A bayonet plug's nut is held on its body by this ring, which turns with the nut. Measured from the ring's front face, the nut offers a step from 12.8 to 13.35 mm bore at 0, and a lip rolled down to 12.4 bore from 0.5 back. The front face takes a wave spring, 12.6 x 9.6 mm, with up to 25 N. Through the ring runs the body's 8.2 mm collar. A shoulder 9.3 mm across stands 1.0 mm ahead, and the ring must stop on it when the nut is pulled forward with 445 N. Behind the lip there is free space. The quantity is 200,000 a year.

The pull enters near 8.95 diameter, at the body's shoulder, and leaves near 12.85, under the lip. That offset of 1.95 mm tries to dish the ring: 445 x 1.95 / 2π = 138 N mm round its section. A plain disc 0.5 thick would see well over 1,000 MPa, and as it dished it would prise the lip open.

So the rim is 0.5 thick only where the lip needs it, and a hub 11.8 across takes the ring to 1.7 in all. That brings the stress at the bore to about 200 MPa. The hub passes inside the lip with 0.3 to spare.

The rim is 13.3 across with a small lead, a slip fit in the 13.35 seat. The 8.3 bore runs on the collar, and its front edge is countersunk to clear the collar's root. It is turned from C360 bar, since nothing here is cold formed, and nickel plated.

The model, in CadQuery:

```python
"""Retaining washer."""

import cadquery as cq

RETAINER_D, RETAINER_BORE, RETAINER_T, RETAINER_LEAD = 13.3, 8.3, 0.5, 0.1
HUB_D, HUB_L, HUB_CHAMFER = 11.8, 1.7, 0.4  # keeps the retaining washer from dishing and prising the lip open
EDGE = 0.15  # broken edges
RETAINER_OUTSIDE = [
    (RETAINER_D - RETAINER_LEAD, 0), (RETAINER_D, RETAINER_LEAD), (RETAINER_D, RETAINER_T),
    (HUB_D, RETAINER_T), (HUB_D, HUB_L - HUB_CHAMFER), (HUB_D - 2 * HUB_CHAMFER, HUB_L)]


def points(outline):
    return [(d / 2, -depth) for d, depth in outline]


def half_section(outline):
    """The closed profile between an outline and the axis."""
    return cq.Workplane("XZ").polyline(points([(0, outline[0][1]), *outline, (0, outline[-1][1])])).close()


washer = (
    half_section(RETAINER_OUTSIDE)
    .revolve(360, (0, 0, 0), (0, 1, 0))
    .faces(">Z").workplane(origin=(0, 0, 0))
    .cskHole(RETAINER_BORE, RETAINER_BORE + 2 * EDGE, 90)  # clears the collar's root
)

result = washer
```
